- The part makes and breaks 5 A at 250 V AC against a moving contact in a small relay.
- Datum: the front face of the brass post that carries it. The post is 0.5 thick, 3.5 wide, with a 1.3 hole whose centre is 1.7 below its top.
- Two such posts face each other, 3.6 apart face to face, each with one of these parts.
- Between them swings a double-faced moving contact, 2.4 diameter and 1.65 thick overall, with domed faces. It should have 0.55 of open gap.
- It lands with up to 0.25 N, slides slightly, and arrives up to 3.5° out of square.
- At least 1 mm is free behind the post.
- Must stay tight in the post for life, with low resistance.
- 8,000,000 a year.

The height follows from the space: 3.6 − 1.65 − 0.55 leaves 1.4 mm for two heads, so each stands 0.7 mm proud. At 0.25 N there's little force to break through a film, so I use fine silver.

A rivet suits both the volume and the joint. It is headed from wire, with a 1.2 mm shank that passes the 1.3 mm hole. Its tail is then upset behind the post to 1.8 mm diameter and 0.3 high, which clamps the brass.

The head is 2.4 mm across to match its partner. Its volume, 2.6 mm³, takes about 2.3 mm of 1.2 mm wire, or 1.9 diameters, short enough to upset without buckling. The face is domed by 0.25 mm, a radius of about 3 mm, so a partner that lands slightly tilted still touches near the middle and not on its rim.

CAD program (build123d, mm):

```python
"""Fixed contact."""

from build123d import *

PIN_T = 0.5
CONTACT_D = 2.4
CONTACT_H = 0.7
CONTACT_DOME = 0.25
CONTACT_SHANK = 1.2
UP = (Align.CENTER, Align.CENTER, Align.MIN)


def contact_head():
    """A domed head standing on z = 0."""
    rim = (CONTACT_D / 2, CONTACT_H - CONTACT_DOME)
    with BuildPart() as head:
        with BuildSketch(Plane.XZ):
            with BuildLine():
                Polyline((0, CONTACT_H), (0, 0), (CONTACT_D / 2, 0), rim)
                TangentArc((0, CONTACT_H), rim, tangent=(1, 0))
            make_face()
        revolve()
    return head.part


with BuildPart() as contact:
    add(contact_head())
    with Locations((0, 0, -PIN_T)):
        Cylinder(CONTACT_SHANK / 2, PIN_T, align=UP)
    with Locations((0, 0, -PIN_T - 0.3)):  # riveted tail
        Cylinder(0.75 * CONTACT_SHANK, 0.3, align=UP)

result = contact.part
```
